- Hangs in the outlet of a pool cleaner's pump. The jet lifts it; when that pump rests, it must fall shut so that the other pump doesn't draw water in here.
- Datum: the hinge line, level and across the duct.
- Duct: 34 mm wide inside, with walls 2.4 mm thick. Each wall has a slot 3.3 mm wide, open at the top, for a pivot. The cap's lid, fitted later with its underside 2 mm above the hinge line, keeps the pivots in. The duct's floor is 29 mm below the hinge.
- Seat: a flat rim that leans 10°, lower edge outward. Its face lies 1 mm inboard of the hinge line. Its opening is 31.4 mm wide and ends 26.5 mm down the slope.
- A stop limits the swing to 70°.
- Jet: 100 l/min, about 3 N. No spring; nothing may stick in sandy, chlorinated water.
- 60,000 a year.

With no spring, only its own weight and the other pump's suction shut the flap, so it has to sink. Acetal, at 1.41 g/cm³, does; PP would float and hang open. Acetal also turns in wet slots without grease. The flap weighs less than 1 g in water, but the seat's 10° lean makes that weight pull it toward the rim.

It is a plate 33.2 mm wide, 28.6 mm long and 2 mm thick. That leaves 0.4 mm to each duct wall and about 0.7 mm over the floor, room for fine sand. It laps the rim by 0.9 mm at the sides and 2.1 mm at the bottom.

The pivots are moulded on, 3 mm across and 40 mm over their ends, so they bear on the full thickness of both walls. The flap drops in from above. The pivots needn't spring to enter open slots, so the plate and the bar between the pivots run through. Two slits to make the pivots springy, 1.2 mm wide and running from the top to 4 mm below the hinge line, would serve nothing and leave about 13 mm² open in the shut flap, where hair can catch. The mould parts through the pivots' middle and needs no slides.

The part in build123d (millimetres):

```python
"""Outlet flap. Hangs from its pivots, which lie on the y axis"""

import math
from build123d import *

CASING_Z = 109
DUCT = 34
FLAP_HINGE = (75.5, 138)
FLAP_T = 2
FLAP_PIVOT = 3


def outline(corners, z=0, r=0, grow=0):
    """A closed outline, anticlockwise through corners (x, y) or (x, y, radius), moved outward by grow."""
    points, ends = [complex(*c[:2]) for c in corners], []
    for k, corner in enumerate(corners):
        into, out = (way / abs(way) for way in (points[k] - points[k - 1], points[(k + 1) % len(points)] - points[k]))
        bend = out / into
        half = math.atan2(bend.imag, bend.real) / 2
        middle, side = (into + out) / abs(into + out), math.copysign(1, half)
        tip = points[k] - 1j * middle * grow / math.cos(half)
        radius = corner[2] if len(corner) > 2 else r
        radius = radius and max(radius + side * grow, 0.3)
        back = radius * abs(math.tan(half))
        crest = tip + 1j * middle * side * radius * (1 / math.cos(half) - 1)
        ends.append([Vector(p.real, p.imag, z) for p in (tip - into * back, crest, tip + out * back)])
    edges = []
    for before, (start, crest, end) in zip(ends[-1:] + ends, ends):
        edges.append(Edge.make_line(before[2], start))
        if start != end:
            edges.append(Edge.make_three_point_arc(start, crest, end))
    return Wire(edges)


half, long = DUCT / 2 - 0.4, FLAP_HINGE[1] - CASING_Z - 0.4
with BuildPart() as flap:
    with BuildSketch(Plane.YZ):
        add(Face(outline([(half, 0), (-half, 0), (-half, -long, 2), (half, -long, 2)])))
    extrude(amount=FLAP_T / 2, both=True)
    with BuildSketch(Plane.XZ):
        Circle(FLAP_PIVOT / 2)
    extrude(amount=half + 3.4, both=True)

result = flap.part
```
